Roof half of a small folding drone's hull, fitted last over the finished inside. Datum in mm: x from the centre plane, y rearward, z from the ground.

- Meets the lower shell at z 38.2 over the front arm roots (y -36 to -8), 26.7 along the flanks (y -7 to 17) and 15.3 behind y 28.
- Six 1.7 mm thread-forming screws enter 5 mm from below: (±20.5, -22.5) and (±18.8, -41.5), seats at z 33.9; (±17.3, 35.6), seats at z 11.8.
- At the first and last pairs it squeezes an O-ring, 5.5 x 1, to 0.75 mm. The rings lie at z 37.35 and 14.45.
- Button at (0, -16): 9.2 mm cap, wider flange with its top at z 42.6. It must stay captive and free.
- Battery lugs stop against it at x ±14.8, y 31, with 18 N. A 13 mm wide barb hooks its deck (z 22) at y 47.5.
- Folded arms press the flanks with 12 N.
- It also keeps the camera's 4 mm trunnions (y -43.6, z 20.5) in their slots and stops its tilt lug (x -6.5), holds down the four detent leaves (tops at z 34.45 and 12.35) and the battery tunnel's mouth (top at z 33.8), backs the barometer's foam pad at (-5.2, 5), z 38.7, and covers the upper half of the 3 mm tail lamp at y 47.8, z 15.3. The button has a 1 mm wide key at its rear.
- 200,000 a year.

The shell is a thin cover with many things to hold down, so I mould it in ABS with a 1.1 mm wall, drawn upward, and put every fitting on the inside as a rib or boss.

Six bosses, 3.8 mm across, reach down to the screw seats, with pilots of 1.35 mm for the 1.7 mm thread. Round the four arm pivots a tube ends 0.75 mm over the ring's seat, so closing the hull sets the squeeze.

The button's hole is 9.6 mm, and the collar under it ends 0.25 mm above the flange: the button cannot leave, and the shell cannot hold it down. A rib on each side, with its rear face at y 31, takes the battery's lugs. The barb drops into a 13.6 mm window whose edge lies 0.3 mm behind it. Ribs at y -6.4 and 16.6 back the flanks.

Ribs of 1 to 1.2 mm, about as thick as the wall, can leave sink marks on the roof. The usual limit is some 0.7 mm, under two thirds of the wall. The ribs over the barometer's pad and the front detent leaves carry little, so they are 0.7 mm thick at the roof. Those over the leaves stand 8 mm tall, so I make them 2.4 mm long to keep them stiff. The others carry load and keep their 1 to 1.2 mm, so the roof also gets a fine spark-eroded grain to hide their marks. The battery's tail continues the roof, and I ask its designer for the same grain. Grain alone won't hide the four front screw bosses: pilots 6 mm deep would end some 2.2 mm below the roof's outer face, twice the wall. They are cored 7 mm deep, which leaves about 1.2 mm.

The model, in FreeCAD:

```python
"""Upper shell."""

import math
import FreeCAD as App
import Part
from FreeCAD import Vector

WALL = 1.1  # hull shells
THIN = 1.0  # ribs behind the flanks, and the battery tunnel's wall
RIB = 1.2  # other ribs
ROOF_RIB = 0.7  # lightly loaded ribs where they meet the roof, against sink marks
DRAFT = 1.5
RIB_DRAFT = 0.5
PLAY = 0.2  # between mouldings that move
SMALL, LARGE = 1.4, 1.7  # thread-forming screws
PILOT = {SMALL: 1.1, LARGE: 1.35}
ROOF = [(-62, 40.9, 15, 40.5, 0.1), (-46, 43.8, 16, 42.5, 0.24), (-30, 45.1, 16, 43.8, 0.35), (-14, 44.9, 15.3, 43.5, 0.37),
        (2, 43.7, 13.8, 42.4, 0.42), (18, 41.6, 12.3, 40.6, 0.38), (34, 38.7, 10, 37.9, 0.38), (51, 35.2, 8.4, 34.7, 0.4)]
EAVE_Z, SIDE_SEAM_Z, TAIL_SEAM_Z = 38.2, 26.7, 15.3
SHOULDER_Y = -46.6
HOOD = [(15, -60), (25.4, SHOULDER_Y), (27, -19.5), (19, -8.2), (19, 17), (15.9, 39)]  # half outline at the eave
HOOD_END = [(30, -70), (30, 25.2), (9.8, 35.4)]  # the edge that the battery meets
SEAM = [(-70, 40.9), (SHOULDER_Y, 38.7), (-36, EAVE_Z), (-8.4, EAVE_Z), (-6.9, SIDE_SEAM_Z), (17.2, SIDE_SEAM_Z), (18, 22), (25.6, 19.5), (28.2, TAIL_SEAM_Z), (70, TAIL_SEAM_Z)]
PANEL_LINE = [(0, -27.4), (13.5, -27), (15.6, -25.6), (20.6, -6)]
PANEL_LINE_W, PANEL_LINE_DEPTH = 0.7, 0.25
ARROW_Y, ARROW_PITCH, ARROW_L, ARROW_W = -1.5, 3.2, 2.2, 3.4
SHELF_Z = 22
TAIL = [(21.2, 33.4), (21.3, 43), (18.5, 46.8), (14.5, 49.2), (10, 50)]
TAIL_FLOOR_Z = 7.3
FRONT_FLOOR_Z = 29.4
CHEEK_X = 15
BAY_X = CHEEK_X - 1.95  # half width of the camera's bay in the lower shell
POST_H = 5
BOSS_D = 3.8
NOSE_POST = (18.8, -41.5)
STOP_X, STOP_Y = 14.8, 31  # two lugs on the battery's tail stop on a rib of the upper shell, which also carries the latch's window
FLANK_RIB_X = 16.4
SKIRT_RIBS = (-6.4, 16.6)
BUTTON_Y = -16
BUTTON_D = 9.2
BUTTON_FLANGE_Z, BUTTON_FREE = 42.6, 0.25  # the flange stays so far under its collar, and cannot hold the switch down
LAMP_D = 3
TAIL_LAMP = (0, 47.8, TAIL_SEAM_Z)
ROOT_PLAY = 0.05  # under the root
ROOT_RING, RING_SEAT, RING_GAP = (5.5, 1), 0.5, 0.75  # an O-ring on the root, as a spring and no seal, holds it down on the pocket's floor
ROOT_R = 5.7


class Arm:
    def __init__(self, pivot, floor, root_h):
        self.pivot = pivot
        self.floor = floor
        self.root_h = root_h


FRONT = Arm(pivot=(20.5, -22.5), floor=FRONT_FLOOR_Z, root_h=8.4)
REAR = Arm(pivot=(17.3, 35.6), floor=TAIL_FLOOR_Z, root_h=7.6)
LEAF_H = 5
LEAF_T = 0.8
LEAF_GAP = 0.3
CAMERA = (0, -43.6, 20.5)
STUB_D = 4
STUB_END_X = BAY_X + 0.9
STUB_PLAY = 0.1
LUG_X = -6.5
LUG_REACH = 13
LUG_T = 1.6
PACK_TOP = 32.7
LATCH_W = 13
BARB_Y = 47.5
BARB_PLAY = 0.3
TUNNEL_PLAY = (0.15, 0.1)
TUNNEL_TOP = PACK_TOP + TUNNEL_PLAY[1] + THIN
BOARD_T, BOARD_Z = 1, 34.6
BOARD_TOP = BOARD_Z + BOARD_T
BOARD = [(11, -27), (11, -14.5), (16, -14.5), (16, 22)]
SOCKET_H = 3.5
BAROMETER = (-5.2, 5)
FOAM_Z = 38.7
MIRROR = (1, -1)


def tan(degrees):
    return math.tan(math.radians(degrees))


def both(half):
    """A whole outline from its half on +x."""
    return [*half, *[(-p[0], *p[1:]) for p in reversed(half) if p[0]]]


def inset(points, by):
    """The outline that runs parallel inside another, seen from above."""
    flat = [Vector(p[0], p[1], 0) for p in points]
    sense = math.copysign(1, sum(a.cross(b).z for a, b in zip(flat, flat[1:] + flat[:1])))
    inward = [Vector(0, 0, sense).cross(b - a).normalize() for a, b in zip(flat[-1:] + flat, flat)]
    moved = [p + (m + n) * (by / (1 + m.dot(n))) for p, m, n in zip(flat, inward, inward[1:] + inward[:1])]
    return [(q.x, q.y) for q in moved]


def level(points, z):
    return [Vector(p[0], p[1], z) for p in points]


def polygon_face(points):
    return Part.Face(Part.makePolygon([*points, points[0]]))


def faceted(*rings):
    """A solid with straight sides from each ring of corners to the next."""
    faces = [polygon_face(rings[0][::-1]), polygon_face(rings[-1])]
    for low, high in zip(rings, rings[1:]):
        for i in range(len(low)):
            faces.append(polygon_face([low[i - 1], low[i], high[i], high[i - 1]]))
    return Part.makeSolid(Part.makeShell(faces))


def prism(points, z0, z1, draft=0.0, at=None):
    """An outline, true at height `at`, that narrows upward by the draft (downward, if that is negative)."""
    at = z0 if at is None else at
    return faceted(*[level(inset(points, (z - at) * tan(draft)), z) for z in (z0, z1)])


def block(x0, x1, y0, y1, z0, z1, draft=0.0, at=None):
    return prism([(x0, y0), (x1, y0), (x1, y1), (x0, y1)], z0, z1, draft, at)


def peg(x, y, tip, root, d, draft=RIB_DRAFT):
    """An upright boss or core pin, d across at its tip and wider toward its root."""
    length = abs(root - tip)
    return Part.makeCone(d / 2, d / 2 + length * tan(draft), length, Vector(x, y, tip), Vector(0, 0, root - tip))


def pilot(x, y, mouth, depth, screw_d):
    """The cored hole for a thread-forming screw; its size holds at half its depth."""
    return peg(x, y, mouth + depth, mouth - math.copysign(0.1, depth), PILOT[screw_d] - abs(depth) * tan(0.7), 0.7)


def across_x(profile, x0, x1):
    return faceted(*[[Vector(x, y, z) for y, z in profile] for x in (x0, x1)])


def across_y(profile, y0, y1):
    return faceted(*[[Vector(x, y, z) for x, z in profile] for y in (y0, y1)])


def paired(*solids):
    return [*solids, *[s.mirror(Vector(0, 0, 0), Vector(1, 0, 0)) for s in solids]]


def rounded(points, radius):
    """The edges of an open polyline with rounded corners."""
    edges, start = [], points[0]
    for a, p, b in zip(points, points[1:], points[2:]):
        u, v = (a - p).normalize(), (b - p).normalize()
        half = u.getAngle(v) / 2
        setback = radius / math.tan(half)
        middle = p + (u + v).normalize() * (radius / math.sin(half) - radius)
        edges.append(Part.makeLine(start, p + u * setback))
        edges.append(Part.Arc(p + u * setback, middle, p + v * setback).toShape())
        start = p + v * setback
    return [*edges, Part.makeLine(start, points[-1])]


def under_roof(drop=0.0):
    """All that lies under the crowned and bevelled roof."""
    sections = []
    for y, crown, x, z, fall in ROOF:
        crease, edge = z - drop, z - drop - fall * (30 - x)
        sides = Part.makePolygon([Vector(x, y, crease), Vector(30, y, edge), Vector(30, y, 0), Vector(-30, y, 0), Vector(-30, y, edge), Vector(-x, y, crease)])
        arc = Part.Arc(Vector(-x, y, crease), Vector(0, y, crown - drop), Vector(x, y, crease)).toShape()
        sections.append(Part.Wire([arc, *sides.Edges]))
    return Part.makeLoft(sections, True, False, False, 8)


def under_seam():
    return across_x([*SEAM, (70, -30), (-70, -30)], -60, 60)


def hood(wall=0.0):
    """The upper hull ahead of the battery's tail; with a wall, its room, which is open behind."""
    body = under_roof(wall * 1.15)
    body = body.common(prism(inset(both(HOOD), wall), 10 - wall, 50, DRAFT, at=EAVE_Z))
    return body.common(prism(inset(both(HOOD_END), -0.1 * bool(wall)), 8, 50, RIB_DRAFT, at=EAVE_Z))


def shelf(wall=0.0):
    """The deck over the rear hinges, on which the battery's tail lies."""
    outline = inset(both([(15, 28.4), *TAIL]), wall)
    return faceted(level(inset(outline, -0.1), TAIL_SEAM_Z - 2 - wall), level(inset(outline, 0.15), SHELF_Z - 0.8 - wall * 0.8), level(inset(outline, 0.8), SHELF_Z - wall))


def posts():
    """Place and floor of the six screw posts."""
    return [(side * x, y, z) for side in MIRROR for x, y, z in [(*FRONT.pivot, FRONT.floor), (*REAR.pivot, REAR.floor), (*NOSE_POST, FRONT_FLOOR_Z)]]


def leaf_x(arm):
    """The face of the detent leaf that is turned to the arm's root."""
    return arm.pivot[0] - ROOT_R - LEAF_GAP


def tail_lamp_seat():
    return Part.makeCylinder(LAMP_D / 2 + 0.05, 5, Vector(*TAIL_LAMP), Vector(0, 1, 0))


def arrows():
    return [prism([(-ARROW_W / 2, y), (ARROW_W / 2, y), (0, y + ARROW_L)], 40, 47, -1, at=43) for y in (ARROW_Y + k * ARROW_PITCH for k in range(3))]


def latch_window():
    return block(-LATCH_W / 2 - 0.3, LATCH_W / 2 + 0.3, BARB_Y - 3, BARB_Y + BARB_PLAY, SHELF_Z - 3, SHELF_Z + 1)


def ring_seat_z(arm):
    return arm.floor + ROOT_PLAY + arm.root_h - RING_SEAT


def root_collar(arm, roof):
    """The tube that presses the ring, and the four tapered webs that enter it and steady the top of the root."""
    (x, y), seat, web = arm.pivot, ring_seat_z(arm), ROOT_RING[0] / 2 - 0.15
    collar = peg(x, y, seat + RING_GAP, roof, ROOT_RING[0] + 2.6)
    collar = collar.cut(peg(x, y, roof + 1, seat, ROOT_RING[0] + 0.1))
    webs = []
    for turn in (0, 90):
        tips = [level([(-reach, -half), (reach, -half), (reach, half), (-reach, half)], z) for z, reach, half in ((seat - 1.4, BOSS_D / 2 - 0.2, RIB / 2 - 0.02), (seat - 0.4, web, RIB / 2))]
        webs.append(faceted(*tips).rotated(Vector(0, 0, 0), Vector(0, 0, 1), turn).translated(Vector(x, y, 0)))
    for reach, z in ((web, seat - 0.4), (web + 0.6, seat + RING_GAP)):
        webs += [block(x - RIB / 2, x + RIB / 2, y - reach, y + reach, z, roof, -RIB_DRAFT), block(x - reach, x + reach, y - RIB / 2, y + RIB / 2, z, roof, -RIB_DRAFT)]
    collar = collar.multiFuse(webs)
    if arm is REAR:  # open where it would reach under the hood
        collar = collar.cut([block(x - 6, x - RIB / 2 - 0.1, y - 6, y - RIB / 2 - 0.1, 0, 48), prism(inset(both(HOOD_END), -0.4), 0, 48)])
    return collar


ribs = []
for x, y, floor in posts():
    ribs.append(peg(x, y, floor + POST_H - 0.5, 48 if y < 0 else SHELF_Z - 0.5, BOSS_D, 0.8))
# The front leaves' ribs stand on the visible roof: they are thin at its inside, z 42.6, and longer to stay stiff
for arm, roof, reach, thick, at in ((FRONT, 48, 2, ROOF_RIB, 42.6), (REAR, SHELF_Z - 0.5, 1, RIB, None)):
    ribs += paired(root_collar(arm, roof))
    leaf, y = leaf_x(arm) - LEAF_T / 2, arm.pivot[1]  # rib over the leaf
    ribs += paired(block(leaf - reach, leaf + 0.4, y + 2.5, y + 2.5 + thick, arm.floor + ROOT_PLAY + LEAF_H + 0.1, roof, -RIB_DRAFT, at=at))
x, y = BAROMETER
ribs += [block(x - 2.5, x + 2.5, y - ROOF_RIB / 2, y + ROOF_RIB / 2, FOAM_Z, 48, -RIB_DRAFT, at=42), block(x - ROOF_RIB / 2, x + ROOF_RIB / 2, y - 2.5, y + 2.5, FOAM_Z, 48, -RIB_DRAFT, at=42)]
for x, z in ((STOP_X - 1.4, SIDE_SEAM_Z), (8, TUNNEL_TOP)):  # the battery's stop, which also holds the tunnel's mouth down
    ribs += paired(block(x, 20, STOP_Y - RIB, STOP_Y, z, 48, -RIB_DRAFT, at=SIDE_SEAM_Z))
for y in SKIRT_RIBS:
    ribs += paired(block(FLANK_RIB_X, 20, y - THIN / 2, y + THIN / 2, SIDE_SEAM_Z + 2, 48, -RIB_DRAFT))
ribs += paired(block(BOARD[0][0], 20, SKIRT_RIBS[0] - THIN / 2, SKIRT_RIBS[0] + THIN / 2, BOARD_TOP + SOCKET_H + 0.4, 48, -RIB_DRAFT, at=SIDE_SEAM_Z + 2))  # its knee under the roof
y, tip = CAMERA[1], CAMERA[2] + STUB_D / 2 + STUB_PLAY  # fingers that close the slots over the camera's trunnions, with their tips clear of its rings
finger = block(BAY_X - 0.15, STUB_END_X, y - 1.7, y + 1.7, tip, 48, -RIB_DRAFT)
finger = finger.cut(across_y(both([(BAY_X + 0.15, tip), (BAY_X - 0.25, tip + 1.6)]), y - 2, y + 2))
ribs += paired(finger, block(BAY_X - 2, BAY_X + 0.4, y - RIB / 2, y + RIB / 2, FRONT_FLOOR_Z + 0.6, 48, -RIB_DRAFT))
ribs.append(peg(0, BUTTON_Y, BUTTON_FLANGE_Z + BUTTON_FREE, 48, BUTTON_D + 2.4))
y = CAMERA[1] - LUG_T / 2  # stop for the camera's lug
ribs.append(block(LUG_X - RIB / 2, LUG_X + RIB / 2, y - 6, y, CAMERA[2] + LUG_REACH - 1.2, 48, -RIB_DRAFT))
room = hood(WALL / 2).multiFuse([shelf(WALL / 2), block(-20, 20, 32, 41, 5, TAIL_SEAM_Z)])
fittings = ribs[0].multiFuse(ribs[1:]).common(room)

panel_line = both(PANEL_LINE[::-1])[::-1]
inner = level(inset(panel_line, PANEL_LINE_W / 2), 36)
outer = level(inset(panel_line, -PANEL_LINE_W / 2), 36)
band = Part.Wire([*rounded(inner, 3 - PANEL_LINE_W / 2), Part.makeLine(inner[-1], outer[-1]),
                  *rounded(outer[::-1], 3 + PANEL_LINE_W / 2), Part.makeLine(outer[0], inner[0])])
groove = Part.Face(band).extrude(Vector(0, 0, 12)).cut(under_roof(PANEL_LINE_DEPTH))

shell = hood().fuse(shelf())  # the roof's outer face gets a fine spark-eroded grain
shell = shell.cut([hood(WALL), shelf(WALL), under_seam()])
shell = shell.fuse(fittings)
shell = shell.cut([groove, *arrows(), latch_window(), tail_lamp_seat()])
shell = shell.cut(peg(0, BUTTON_Y, 40, 48, BUTTON_D + 2 * PLAY))
shell = shell.cut(block(-0.7, 0.7, BUTTON_Y + 4, BUTTON_Y + 7, 41, BUTTON_FLANGE_Z + 1.1))  # keyway for the button
shell = shell.cut([pilot(x, y, floor + POST_H - 0.5, 7 if y < 0 else 9, LARGE) for x, y, floor in posts()])  # each leaves about a wall's thickness over it

result = shell.removeSplitter()
Part.show(result)
```
